In a crawler's track tensioner, a coil spring on an M24 rod pushes against a plate that slides inside the track frame. The plate must also stop the rod from turning. 300 a year.

Datum: the rod's axis; y sideways, z up, in mm.
- Spring: 105 outside, 63 inside, flat end, 22.6 to 29 kN. Behind the plate, a nut 36 across flats is locked against it. In front, inside the spring, a washer 61 across and a tube 25 × 32 are clamped against it by a nut at the rod's front end.
- Harder blows arrive through two fork tails, at y ±57 to ±67, z −53 to −2.
- The rod takes up to 150 N m when its adjusting nut is worked.
- Frame: walls at y ±68.5, ceiling at z 61. The nuts behind the plate are worked through a hatch; with it off, the ceiling over the plate ends 36 mm from the rod on the outer side. A roller lies below z −44; its waist, within y ±35, lies below z −72.
- The plate slides in from the front, between rails at y beyond ±58.5 (z 23 to 38 and −69 to −54), and under lugs at y beyond ±60.5, z above 2.
- Mud and water get in.

The outline does the work and clamping holds the rod, so this is one laser-cut plate of S355, 15 mm thick and zinc-plated.

The middle backs the spring. At 29 kN the coil's ring presses about 17 mm outside the nut's. Each half of the plate bends with 14.5 kN × 17 mm over 79 × 15 mm of section, about 83 MPa.

Ears reach out to y ±66.5, 2 mm from the walls, and meet the fork's tails. They lie between z −37 and −2, which clears the roller below and the lugs above. How hard a blow they survive is still to be tested.

Two horns rise to z 60, 1 mm under the ceiling. The inner one meets it after about one degree of turn, and 150 N m then presses with 2.9 kN. With the hatch off, only about 3 mm of the outer horn's top lies under the ceiling. It meets the edge there, 36 mm from the rod, after about 1.6 degrees and with 4.2 kN. The horns end at y ±54, so they pass inside the rails. The hole is 24.6 mm for the rod. It is round, so the rod's torque reaches the plate by friction alone, at a radius of about 15 mm. With a coefficient of 0.12, the spring's 22.6 kN gives only 41 N m. Each kN in the tube grips both faces and adds 3.6 N m, so 150 N m takes 31 kN there. The front nut must therefore be tightened to 220 N m while a press still holds the spring: that puts about 46 kN into the tube, and some 34 kN stay when the press lets go. Both nuts also need thread lock. Without it, a rod turned the way that loosens the rear nut slips in that nut's thread at about 60 N m, where the nut's face would hold 102, and with the front face's 61 only about 121 N m are held.

CAD program (FreeCAD, mm):

```python
"""Spring seat. Its horns, close under the channel's top, keep the tension screw from turning"""

import math

import FreeCAD as App
import Part
from FreeCAD import Vector

CHANNEL_Y = 74.5
CHANNEL_T = 6
CHANNEL_Z = 264
BAY_Y = CHANNEL_Y - CHANNEL_T
GUIDE_PLAY = 1
ROD_D = 24
ROD_Z = 197
SEAT_T = 15


def outline(corners):
    """A polygon in the YZ plane; the third number rounds that corner."""
    points = [Vector(0, u, v) for u, v, _ in corners]
    arcs = []
    for i, (_, _, radius) in enumerate(corners):
        corner = points[i]
        before = (points[i - 1] - corner).normalize()
        after = (points[(i + 1) % len(points)] - corner).normalize()
        half_angle = before.getAngle(after) / 2
        setback = radius / math.tan(half_angle)
        middle = (before + after).normalize() * (radius / math.sin(half_angle) - radius)
        arcs.append((corner + before * setback, corner + middle, corner + after * setback))

    edges = []
    for arc, following in zip(arcs, arcs[1:] + arcs[:1]):
        edges.append(Part.Arc(*arc).toShape())
        edges.append(Part.LineSegment(arc[2], following[0]).toShape())
    return Part.Face(Part.Wire(edges))


def across(half):
    """The corners of an outline that is symmetric about its second axis."""
    return [*half, *[(-u, v, size) for u, v, size in half[::-1]]]


EAR_Z = 160, 195  # of the spring seat's ears, which pass over the rollers and under the hatch lugs

ear, horn = [z - ROD_Z for z in EAR_Z], CHANNEL_Z - CHANNEL_T - GUIDE_PLAY - ROD_Z
seat = outline(across([(22, -52, 8), (32, ear[0], 5), (BAY_Y - 2, ear[0], 3), (BAY_Y - 2, ear[1], 3), (54, ear[1], 3), (54, horn, 3), (32, horn, 3), (24, 52, 5)])).extrude(Vector(SEAT_T, 0, 0))
seat = seat.cut(Part.makeCylinder(ROD_D / 2 + 0.3, SEAT_T, Vector(0, 0, 0), Vector(1, 0, 0)))

result = seat
Part.show(result)
```
